In six of a servo stator's twelve slots, coils of two different phases lie side by side. The enamel alone should not have to stand the voltage between them.

What the part has to work with:
- The slot is 53 mm long. Along its middle it is free from the 33 mm bore radius to the yoke at 54.3 mm.
- The straight way left between the coils is 0.38 mm wide.
- Past each end of the stack the wires run straight for 3 mm, then arch away from the slot on radii of up to 9.5 mm. At the rear one lead runs straight on beside the slot's middle.
- A plastic deck lies 13.6 mm beyond the rear end.
- It is pushed in lengthwise once all coils are in place, and varnished afterwards.
- About 280 V peaks between phases, at 155 °C.
- 120 000 a year.

The 0.38 mm gap settles it: a flat strip of polyester film, 0.25 mm thick, in a class F laminate. It needs only a steel-rule die and no forming.

Radially it runs from 35.5 to 54.2 mm. That nearly touches the yoke, and it stays 2.5 mm back from the bore, where the rotor turns.

At 69 mm long it stands 8 mm out of each end. There the outermost turns have already curved back by about 1.4 mm, so even beside the straight lead more film would add little. It also stays 5.6 mm short of the deck.

The corners are rounded to 1.5 mm, so that the strip slides between finished coils without catching the enamel. The varnish holds it, so it has no holes or tabs.

The model, in CadQuery:

```python
"""Phase separator. Polyester film, pushed down the middle of a slot; x runs outward and y along the slot."""

import cadquery as cq

SHEET = 0.5
SHEETS = 106
STACK = SHEET * SHEETS
LINER_T = 0.25
CROWN_RISE = 3  # wire and liner run straight this far past the stack: 3.3 of creepage from wire to iron
LINER_L = STACK + 2 * CROWN_RISE
SEPARATOR_RADII, SEPARATOR_L = (35.5, 54.2), LINER_L + 10  # film between the coils of different phases

inner, outer = SEPARATOR_RADII
separator = (
    cq.Workplane("XY")
    .center((inner + outer) / 2, 0)
    .rect(outer - inner, SEPARATOR_L)
    .extrude(LINER_T)
    .edges("|Z")
    .fillet(1.5)
)

result = separator
```
